Please design the floor of a tape dispenser. It closes the machine underneath and carries a water tank at the front. y runs back from the front of the side plates at their foot (higher up the right one reaches forward to y = -7.5, the left one to -6), z up from the bench.

- Side plates: inner faces 155 mm apart, 2.5 mm thick. Each has 4.5 mm holes at (y, z) = (12, 52.75), (147, 17) and (376, 17). The left one has another for an M4 screw at (180, 28).
- Tank: its base sits at z = 53.5. Four 5 mm pegs, 2.5 mm long, point down at x = ±36, y = -14 and 10.
- A gear turns above the floor about (82.7, 80.9), with a tip radius of 48.75 mm.
- A roll basket comes down to z = 19.6 at y = 284. A rear plate starts at y = 383, z = 20.

The tank weighs about 1 kg full, and someone may press on it with 100 N. Water will drip here. Yearly need: 2,000.

One folded sheet can be both tank shelf and floor. I use 1.5 mm galvanised steel, laser cut and folded, because it gets dripped on and needs no paint.

The shelf's top is at 53.5 mm, but the gear reaches down to 32 mm, so the shelf can't run straight back. The sheet slopes down behind it to a floor at 17 mm and clears the gear by almost 5 mm. The floor passes just under the basket and ends 1 mm short of the rear plate.

The front pegs stand ahead of the side plates, so a 92 mm wide ledge reaches out to y = -22. Its holes are 5.5 mm for the 5 mm pegs. Beside the ledge the front edge is folded down as a lip.

Three tapered tongues a side find the round holes as the plates close, and catch the pan between them. One lug, folded up on the left, takes the M4 screw and holds the pan while the right side is still open.

The part in CadQuery (millimetres):

```python
"""Floor pan. Tank shelf and floor, caught between the sides by its tongues, and screwed to the left one by a lug."""

import math

import cadquery as cq

PAN = 1.5
SIDE = 2.5
LENGTH = 405
HALF = 77.5
OUT = HALF + SIDE
SHELF, FLOOR = 53.5, 17
PAN_TONGUES, TONGUE_W = [(12, SHELF - PAN / 2), (147, FLOOR), (376, FLOOR)], 3.8
PAN_LUG = (180, FLOOR + 11)
TANK_PEGS = [(x, y) for x in (-36, 36) for y in (-14, 10)]
PEG_D = 5


def bent(section, t, *points):
    """The section of a sheet that is folded along this middle line; the inside radius is t."""
    r = 1.5 * t
    for line in (points, points[::-1]):  # up the left side, and back down the other
        p = [cq.Vector(*point) for point in line]
        normals = [cq.Vector(a.y - b.y, b.x - a.x).normalized() for a, b in zip(p, p[1:])]
        start = p[0] + normals[0] * (t / 2)
        end = p[-1] + normals[-1] * (t / 2)
        draw = section.moveTo if line is points else section.lineTo
        section = draw(start.x, start.y)
        for corner, n1, n2 in zip(p[1:], normals, normals[1:]):
            turn = math.copysign(1, n1.cross(n2).z)
            centre = corner + (n1 + n2) * (turn * r / (1 + n1.dot(n2)))
            reach = t / 2 - turn * r
            a = centre + n1 * reach
            middle = centre + (n1 + n2).normalized() * reach
            b = centre + n2 * reach
            section = section.lineTo(a.x, a.y).threePointArc((middle.x, middle.y), (b.x, b.y))
        section = section.lineTo(end.x, end.y)
    return section.close()


def block(u, v, w):
    """A box between these limits."""
    return cq.Workplane("XY", origin=(u[0], v[0], w[0])).box(
        u[1] - u[0], v[1] - v[0], w[1] - w[0], centered=False
    )


z, half, x, y = SHELF - PAN / 2, HALF - 0.2, PAN / 2 - HALF, PAN_LUG[0]

pan = bent(
    cq.Workplane("YZ", origin=(-half, 0, 0)),
    PAN, (2, 45), (2, z), (19, z), (88, FLOOR), (LENGTH - 23, FLOOR),
).extrude(2 * half)
pan = pan.cut(block((-48, 48), (0, 6), (FLOOR, SHELF)))

# ledge under the tank
ledge = block((-46, 46), (-22, 6), (SHELF - PAN, SHELF)).edges("|Z and <Y").fillet(5)
pan = pan.union(ledge)

# lug
pan = pan.cut(block((-HALF, x + 4), (y - 17, y + 17), (0, SHELF)))
lug = bent(
    cq.Workplane("XZ", origin=(0, y + 15, 0)),
    PAN, (x + 5, FLOOR), (x, FLOOR), (x, PAN_LUG[1] + 7),
).extrude(30)
screw = cq.Workplane("YZ", origin=(-HALF, 0, 0)).moveTo(*PAN_LUG).circle(4.5 / 2).extrude(HALF)
pan = pan.union(lug).cut(screw)

# each pair of tongues runs through both side plates, and tapers to find its holes
w, tip = TONGUE_W / 2, OUT + 0.7
for tongue_y, tongue_z in PAN_TONGUES:
    tongues = (
        cq.Workplane("XY", origin=(0, tongue_y, tongue_z))
        .polyline([
            (1.5 - tip, -w), (tip - 1.5, -w), (tip, 1.2 - w), (tip, w - 1.2),
            (tip - 1.5, w), (1.5 - tip, w), (-tip, w - 1.2), (-tip, 1.2 - w),
        ])
        .close()
        .extrude(PAN / 2, both=True)
    )
    pan = pan.union(tongues)

pegs = (
    cq.Workplane("XY", origin=(0, 0, SHELF - PAN))
    .pushPoints(TANK_PEGS)
    .circle((PEG_D + 0.5) / 2)
    .extrude(PAN)
)
result = pan.cut(pegs)
```
